- Joins a scissor arm to the carriage that drives it in a lift, and carries a guide roller.
- All distances run outward from the carriage's middle.
- Carriage: a steel block 40 long, side face at 36.5, with a reamed bore of 18. This opens into the bore of 34 in the carriage's middle, where the ball screw of 32 turns.
- Arm: from 37 to 47, with a lined bush of bore 20. The arm is in place before this part goes in, from outside.
- Track: a bar from 58.5 to 68.5, with a slot 22.2 high. A roller with a lined bore of 12 runs in it.
- Loads at the bottom of the stroke: 12 kN lengthwise from the arm; 2.5 kN upright, from the arm to the roller.
- It must not creep out of the carriage, and has to come out for service although only its outer end can be reached.
- 3200 a year.

Everything goes in from outside, so the diameters step up from the inner end: an 18 p6 seat that passes the arm's bush and presses 19 deep into the carriage, a journal of 19.97 for the bush, then 21.8, which keeps the arm from sliding outward. A journal of 11.96 carries the roller.

The weakest section is at the carriage's face. There the arm bends it with 12 kN x 5.5 and the roller with 2.5 kN x 21.5, together 85 N m. On 18 mm that is about 150 MPa, so 42CrMo4 is comfortable. The bush sees 60 MPa.

A press fit alone could creep. I turn a groove for a 15 mm clip between arm and track: the clip is larger than the slot and meets the bar after about 3.5 mm. A smaller clip holds the roller. The outer end is tapped M6, 12 deep, for a puller. It is turned from both ends.

The puller sets both the seat and the thread. With 0.04 of interference the carriage would grip the seat at about 185 MPa on 1040 mm², which at a friction of 0.1 takes 19 kN to draw; an M5 screw of class 12.9 bears 14 kN. So the seat is 18 p6 (18.018 to 18.029), which takes up to 14 kN, and the thread is M6, which bears 19 kN with a 12.9 screw. In a bore reamed wide, such a seat has hardly any grip, and there the clip alone keeps it in.

The part in CadQuery (millimetres):

```python
"""Trunnion. Pressed into the carriage up to its shoulder. A clip inside the track keeps it there, and its end is tapped M6 for a puller."""

import cadquery as cq

ARM_T = 10
PIN_D = 20
PIN_END_D = 12
PIN_SEAT_D = 18
INNER_ARM_Y = 37
BAR_Y = 58.5
BAR_T = 10
TRUNNION_DEPTH = 19

CLIP_Y = BAR_Y + BAR_T + 0.3
CLIP_D = 9
CLIP_GROOVE = 1.15
JOURNAL_R, PIN_SEAT_R = PIN_D / 2 - 0.015, PIN_SEAT_D / 2 + 0.012  # 20 f7 in the bushes; 18 p6 in the carriage, which the puller can still draw


def roller_journal():
    """The end of a pin, from the shoulder beside the bar outward."""
    r = PIN_END_D / 2 - 0.02
    return [
        (r, BAR_Y - 0.3),
        (r, CLIP_Y),
        (CLIP_D / 2, CLIP_Y),
        (CLIP_D / 2, CLIP_Y + CLIP_GROOVE),
        (r, CLIP_Y + CLIP_GROOVE),
        (r, CLIP_Y + 2.8),
        (r - 0.5, CLIP_Y + 3.3),
        (0, CLIP_Y + 3.3),
    ]


KEEP_CLIP_D, KEEP_CLIP_T, KEEP_CLIP_Y, PULLER_DEPTH = 15, 1.5, BAR_Y - 5, 12  # DIN 6799 clip 15

shoulder, collar, groove = INNER_ARM_Y - 0.5, INNER_ARM_Y + ARM_T + 0.3, KEEP_CLIP_Y + KEEP_CLIP_T + 0.05
root, journal = shoulder - TRUNNION_DEPTH, roller_journal()

trunnion = (
    cq.Workplane("XZ")
    .polyline([
        (0, root),
        (PIN_SEAT_R - 0.6, root),
        (PIN_SEAT_R, root + 0.6),
        (PIN_SEAT_R, shoulder),
        (JOURNAL_R - 0.2, shoulder),
        (JOURNAL_R, shoulder + 0.2),
        (JOURNAL_R, collar),
        (10.9, collar),
        (10.9, KEEP_CLIP_Y),
        (KEEP_CLIP_D / 2, KEEP_CLIP_Y),
        (KEEP_CLIP_D / 2, groove),
        (10.9, groove),
        (10.9, BAR_Y - 0.3),
        *journal,
    ])
    .close()
    .revolve(360, (0, 0), (0, 1))
    .faces(">Z")
    .workplane(origin=(0, 0, 0))
    .hole(6, PULLER_DEPTH)
)

result = trunnion
```
